Shelf in a laboratory chiller, with pump and electrics above, refrigeration below. Points are (x,y) in mm from centre plane and case front; z runs down from its top.

- Frame posts, inner faces x ±189, between walls at y 2.7 and 555.3 with 1.5 bend rounds: joined at y 16, 31, 527, 542, z 18.
- Side sheets, z 18: left y 279, 500; right y 395, 475.
- Pump motor, 9 kg: M6 studs (-24,382), (84,382), (-24,452), (84,452).
- Beam below: (±118,409), (±176,409).
- Screws from parts above: (-59,280), (-59,375), (-59,530), (-86,138), (-86,182), (-45,230), (113,230).
- Screws into parts below: (111,447), (131,447), (16,160), (32,160).
- M8 capacitors: (-158,290), (-108,289), (-120,529).
- M4 earth studs: (-172,460), (-148,460), (-160,435), (-178,496).
- 28 mm hoses: (162,234.5), (162,464).
- 16 mm bushes: (-140,495), (-165,385), (-114,332). 14 mm drain stub: (88,285).
- 4.8 mm clips: (130,235), (-126,250), (-126,388), (-140,366), (-134,273), (-96,210), (-35,320), (50,306), (135,205), (-65,190), (42,128), (75,352), (75,480).
- Drips possible; 1,500 yearly.

Galvanised steel DX51D suits a shelf that may get wet and also has to earth things: the zinc resists drips, and the earth studs touch bare metal without masking. The sheet is 2 mm thick, laser cut and bent, and tapping screws cut their thread directly in it.

Each long side turns down 28 mm. These flanges stiffen the edges and take the rivets 18 mm below the top, clear of the bend, with 7.9 mm of sheet left under the holes. The side sheets are screwed to the same flanges.

Front and rear edges stay flat and stop 3.3 mm short of the walls. Right against the walls, the flange ends would meet the rounds inside the posts' bends.

The pump's 9 kg, about 90 N, stands near the middle of a 378 mm span, so its four stud holes straddle the beam.

Screws from parts above get 3.3 mm pilot holes. Those that hold parts below pass through 4.8 mm clearance holes. The hose holes are 32 mm, for a grommet round each 28 mm sleeve.

The model, in OpenSCAD:

```openscad
// Deck. Its top is z = 0 and z points up, so depths below the top are negative here.

$fn = 96;

SIDES = [-1, 1];
M4 = 4;
M6 = 6;
CLEAR_M4 = 4.8;
CLEAR_M8 = 9;
RIVET_HOLE = 4.2;
TAPPING_PILOT = 3.3;
BUSH_HOLE = 16;
TIE_HOLE = 4.8;
CASE_DEPTH = 558;
FRAME = 1.5;
PAN = 2;
POST_X = 190.5;
INNER_X = POST_X - FRAME;
DECK_Z = 429;
DECK_FLANGE = 28;
DECK_INSET = 6;
HOSE_HOLE = 32;
BEAM_Y = 409;
BEAM_RIVET_XS = [-176, -118, 118, 176];
DECK_RIVET_Z = 411;
DECK_RIVET_YS = [16, 31];
NECK_Y = 160;  // middle between the tank bracket's screws
TANK_DRAIN_X = -126;
TANK_BRACKET_X = -99;
TANK_SCREWS = [for (s = SIDES) [TANK_BRACKET_X + 13, NECK_Y + s * 22]];
PUMP = [30, 290];
MOTOR_HOLES = [108, 70];
MOTOR_MIDDLE = -127;
LINER_Z = 48;
LINER_WIDE = 15;
PUMP_PORT_Z = LINER_Z + LINER_WIDE / 2;
PUMP_PORT_Y = PUMP.y - PUMP_PORT_Z;
TRAY_SCREWS = [[-45, 230], [113, 230]];
TRAY_DRAIN = [88, 285];
WATER_X = 162;
GALLERY_Y = 464;
HOSE_HOLES = [[WATER_X, PUMP_PORT_Y], [WATER_X, GALLERY_Y]];
CARRIER_YS = [395, 475];
STAND_SCREWS = [[111, 447], [131, 447]];
HOSE_CLIP = [130, 235];
STAY_X = 24;
HANGER_Y = 174;
HANGER_SCREWS = [for (s = SIDES) [STAY_X + s * 8, HANGER_Y - 14]];
DRAIN_CLIPS = [for (y = [250, 388]) [TANK_DRAIN_X, y]];
BOX_X = -72;
BOX_SCREWS = [for (y = [280, 375, 530]) [BOX_X + 13, y]];
LID_SCREW_YS = [CASE_DEPTH / 2, 500];
CAPACITORS = [[-158, 290], [-108, 289], [-120, 529]];
EARTH_STUDS = [[-172, 460], [-148, 460], [-160, 435], [-178, 496]];  // inlet, terminal strip, compressor, rear panel
FAN_BUSH = [-140, 495];
COMPRESSOR_BUSH = [-165, 385];
VALVE_BUSH = [-114, 332];
SADDLES = [[-140, 366], [-134, 273], [-96, 210],  // fan cable
           [-35, 320], [50, 306], [135, 205],  // valve harness
           [-65, 190], [42, 128],  // display cable
           [75, 352], [75, 480]];  // low-pressure switch
MOTOR_STUDS = [for (i = SIDES, j = SIDES)
    [PUMP.x + i * MOTOR_HOLES.x / 2, PUMP.y - MOTOR_MIDDLE + j * MOTOR_HOLES.y / 2]];

BEND = 2 * PAN;  // outside radius of the bends
flat = INNER_X - BEND;
eps = 0.01;

// Area under a skin of radius r about the bends, down to z = -depth.
module arch(r, depth) {
    hull() {
        for (s = SIDES)
            translate([s * flat, -BEND]) circle(r);
        translate([-flat - r, -depth])
            square([2 * (flat + r), depth - BEND]);
    }
}

// The folded sheet: top and both flanges.
module sheet() {
    translate([0, CASE_DEPTH - DECK_INSET, 0])
        rotate([90, 0, 0])
            linear_extrude(CASE_DEPTH - 2 * DECK_INSET)
                difference() {
                    arch(BEND, DECK_FLANGE);
                    arch(BEND - PAN, DECK_FLANGE + 1);
                }
}

// Holes through the top.
module drill(places, d) {
    for (p = places)
        translate([p.x, p.y, -PAN - eps])
            cylinder(d = d, h = PAN + 2 * eps);
}

// Holes through the flange on side s.
module drill_flange(s, ys, d) {
    for (y = ys)
        translate([s * (INNER_X + eps), y, DECK_RIVET_Z - DECK_Z])
            rotate([0, -s * 90, 0])
                cylinder(d = d, h = PAN + 2 * eps);
}

difference() {
    sheet();

    for (s = SIDES)
        drill_flange(s, [for (end = DECK_RIVET_YS, y = [end, CASE_DEPTH - end]) y], RIVET_HOLE);
    drill_flange(-1, LID_SCREW_YS, TAPPING_PILOT);
    drill_flange(1, CARRIER_YS, TAPPING_PILOT);

    drill(HOSE_HOLES, HOSE_HOLE);
    drill(MOTOR_STUDS, M6);
    drill(concat(BOX_SCREWS, TANK_SCREWS, TRAY_SCREWS), TAPPING_PILOT);
    drill(concat(STAND_SCREWS, HANGER_SCREWS), CLEAR_M4);
    drill(CAPACITORS, CLEAR_M8);
    drill(EARTH_STUDS, M4);
    drill([FAN_BUSH, COMPRESSOR_BUSH, VALVE_BUSH, TRAY_DRAIN], BUSH_HOLE);
    drill([for (x = BEAM_RIVET_XS) [x, BEAM_Y]], RIVET_HOLE);
    drill(concat([HOSE_CLIP], DRAIN_CLIPS, SADDLES), TIE_HOLE);
}
```
